This link runs beside the little finger's middle segment in a motion-capture glove and joins two parallel hinges; x runs from the first axis to the fingertip, and z = 0 is the first housing's outer face, with the finger on the minus side. At x = 0 it is keyed to a 4.38 x 2.98 mm pivot end with its shoulder at z = 0.23, under a 7 mm cap, and turns from -15 to 100 degrees against a 1.3 mm peg, 30 degrees long at radius 5.3, clear of housing corners that reach 6.1 mm; a 1.5 mm wide flex coil ends on it at radius 6.6. At x = 21 it holds a 6.04 mm press-in bush, flanged at z = -0.8, an 8.2 mm sensor board at z = -2.9 and a stop peg like the first, at x = 12 a finger cuff's 2.1 mm slot and M1.6 screw, and it must survive sweat and 10 N sideways on the fingertip, 24 mm past the second axis, in 200 pieces a year.

The cuff's slot leaves room for a bar of barely 2 mm, which must still take a sideways knock. I mill it from 7075-T6 bar in two set-ups and anodise it against sweat.

The eye is 1.4 mm thick and lies outside the first housing. At x = 6.5, just clear of the housing's corners, the link steps inward to a bar 5.6 mm wide and 1.8 mm thick. At that step the knock acts 38.5 mm away on a section of 7.1 x 1.4 mm: 385/2.32 = 166 MPa, about a third of yield.

The bar leaves 0.3 mm in the cuff's slot for play and the flex, and gives the M1.6 screw almost five threads. A groove through the eye's rim runs on the peg and ends the travel. A 1.6 mm post at radius 7.4 anchors the coil.

The far end is a 10 mm square housing with a 0.8 mm web for the bush. A 9.9 mm drum on the finger side encloses the board, and a 3 mm notch lets the flex in.

The model, in CadQuery:

```python
"""Short second link."""

import math
import cadquery as cq

HOUSING, HOUSING_R = 10, 2.3
DRUM_D, DRUM_H, POCKET_D, ROOM_D = 9.9, 1.8, 8.3, 7.6
SHORT_WEB = 0.8
BUSH_D = 6
HEAD_T = 0.5
COLLAR_T = 0.3
END_PLAY = 0.03
WASHER_T = 0.2
KEY_W = 3
KEY_L = 4.4
MAGNET_SUNK = 0.1
AIR_GAP = 0.5
CHIP_T = 0.9
BOARD_T = 0.6
BEDDING = 0.1
EYE_R, EYE_T, EYE_SINK = 5.5, 1.4, 0.1
PEG_W, PEG_H, PEG_AT, PEG_SPAN, GROOVE_W = 1.3, 1.5, 5.3, 30, 1.5
LEAD_IN = 0.2
CAP_SEAT = 7.3
SIDE_PLAY = WASHER_T + END_PLAY
EYE_TOP = SIDE_PLAY + EYE_T
EYE_SEAT, GROOVE_TOP = EYE_TOP - EYE_SINK, EYE_TOP + 0.1
NOTCH_W, NOTCH_SUNK, NOTCH_REACH = 3, 0.2, 5.6
ANCHOR_D, ANCHOR_AT, ANCHOR_H = 1.6, 7.4, 1.6
SMALL = 1.6
BAR_W, BAR_T, NECK_END = 5.6, 1.8, 9
STEP_AT, STEP_RUN, STEP_WEB = 6.5, 1.2, 0.9
ROOT_T = 3
MIDDLE_JOINT = (-15, 100)
LENGTH, TURNS, SCREW = 21, MIDDLE_JOINT, 12


def head_depth(web):
    return web + COLLAR_T + HEAD_T


def ledge_depth(web):
    return head_depth(web) - MAGNET_SUNK + AIR_GAP + CHIP_T


def housing_depth(web):
    return ledge_depth(web) + BOARD_T + BEDDING


def plate_depth(web):
    """The housing's thickness round its drum."""
    return housing_depth(web) - DRUM_H


def arc_slot(first, last, width, height):
    """A curved slot about the axis, with round ends centred at the two angles."""

    def at(radius, angle, past=0):
        a = math.radians(angle)
        return (radius * math.cos(a) - past * math.sin(a), radius * math.sin(a) + past * math.cos(a))

    inner, outer, middle = PEG_AT - width / 2, PEG_AT + width / 2, (first + last) / 2
    return (
        cq.Workplane("XY")
        .moveTo(*at(outer, first))
        .threePointArc(at(outer, middle), at(outer, last))
        .threePointArc(at(PEG_AT, last, width / 2), at(inner, last))
        .threePointArc(at(inner, middle), at(inner, first))
        .threePointArc(at(PEG_AT, first, -width / 2), at(outer, first))
        .close()
        .extrude(height)
    )


def hinge_room(web):
    """What is cut from a housing: the bush's seat, room for the pivot's head, the board's pocket, and the flex's notch."""
    ledge, bottom = ledge_depth(web), housing_depth(web)
    room = (
        cq.Workplane("XZ")
        .polyline([
            (0, 0),
            (BUSH_D / 2, 0),
            (BUSH_D / 2, LEAD_IN - web),
            (BUSH_D / 2 + LEAD_IN, -web),
            (ROOM_D / 2, -web),
            (ROOM_D / 2, -ledge),
            (POCKET_D / 2, -ledge),
            (POCKET_D / 2, -bottom),
            (0, -bottom),
        ])
        .close()
        .revolve(360, (0, 0, 0), (0, 1, 0))
    )
    notch = (
        cq.Workplane("XY", origin=(0, 0, NOTCH_SUNK - plate_depth(web)))
        .center(-NOTCH_REACH / 2, 0)
        .slot2D(NOTCH_REACH + NOTCH_W, NOTCH_W)
        .extrude(-NOTCH_SUNK - DRUM_H)
    )
    return room.union(notch)


def housing(web):
    """A housing's block and drum, with the curved stop peg behind its axis."""
    block = cq.Workplane("XY").rect(HOUSING, HOUSING).extrude(-plate_depth(web)).edges("|Z").fillet(HOUSING_R)
    drum = cq.Workplane("XY").circle(DRUM_D / 2).extrude(-housing_depth(web))
    peg = arc_slot(180 - PEG_SPAN / 2, 180 + PEG_SPAN / 2, PEG_W, PEG_H)
    return block.union(drum).union(peg)


def stop_arc(turns, way):
    """The angles between which the peg's round ends run in an eye's rim."""
    past = PEG_SPAN / 2 - math.degrees((GROOVE_W - PEG_W) / 2 / PEG_AT)
    first, last = sorted(180 - way * turn for turn in turns)
    return first - past, last + past


def finish_eye(part, turns, way):
    """Gives the eye of a link its oblong hole, the seat of its cap, and the groove whose ends stop the hinge."""
    first, last = stop_arc(turns, way)
    groove = arc_slot(first, last, GROOVE_W, GROOVE_TOP)
    key = cq.Workplane("XY").slot2D(KEY_L, KEY_W, 90).extrude(EYE_TOP)
    mouth = (
        cq.Workplane("XY", origin=(0, 0, SIDE_PLAY))
        .slot2D(KEY_L + 2 * LEAD_IN, KEY_W + 2 * LEAD_IN, 90)
        .extrude(2 * LEAD_IN, taper=45)
    )
    seat = cq.Workplane("XY", origin=(0, 0, EYE_SEAT)).circle(CAP_SEAT / 2).extrude(ROOT_T)
    return part.cut(groove).cut(key).cut(mouth).cut(seat)


EYE_SLOPE = (STEP_AT + STEP_WEB, EYE_TOP), (STEP_AT + STEP_WEB + STEP_RUN, 0)  # on a link's outer side, from its eye to its bar

side = 1

block = housing(SHORT_WEB).translate((LENGTH, 0, 0))
room = hinge_room(SHORT_WEB).translate((LENGTH, 0, 0))

eye = cq.Workplane("XY").circle(EYE_R).extrude(HOUSING, both=True)
bar = (
    cq.Workplane("XY")
    .polyline([
        (0, -EYE_R),
        (NECK_END, -BAR_W / 2),
        (LENGTH, -BAR_W / 2),
        (LENGTH, BAR_W / 2),
        (NECK_END, BAR_W / 2),
        (0, EYE_R),
    ])
    .close()
    .extrude(HOUSING, both=True)
)
profile = (
    cq.Workplane("XZ")
    .polyline([
        (-HOUSING, SIDE_PLAY),
        (STEP_AT, SIDE_PLAY),
        (STEP_AT, -BAR_T),
        (LENGTH, -BAR_T),
        (LENGTH, 0),
        *EYE_SLOPE[::-1],
        (-HOUSING, EYE_TOP),
    ])
    .close()
    .extrude(2 * HOUSING, both=True)
)
anchor = cq.Workplane("XY", origin=(ANCHOR_AT, 0, -BAR_T)).circle(ANCHOR_D / 2).extrude(-ANCHOR_H)

part = eye.union(bar).intersect(profile).union(anchor).union(block).cut(room)
part = finish_eye(part, TURNS, -side)
part = part.cut(cq.Workplane("XY").center(SCREW, 0).circle(SMALL / 2).extrude(-BAR_T))

result = part
```
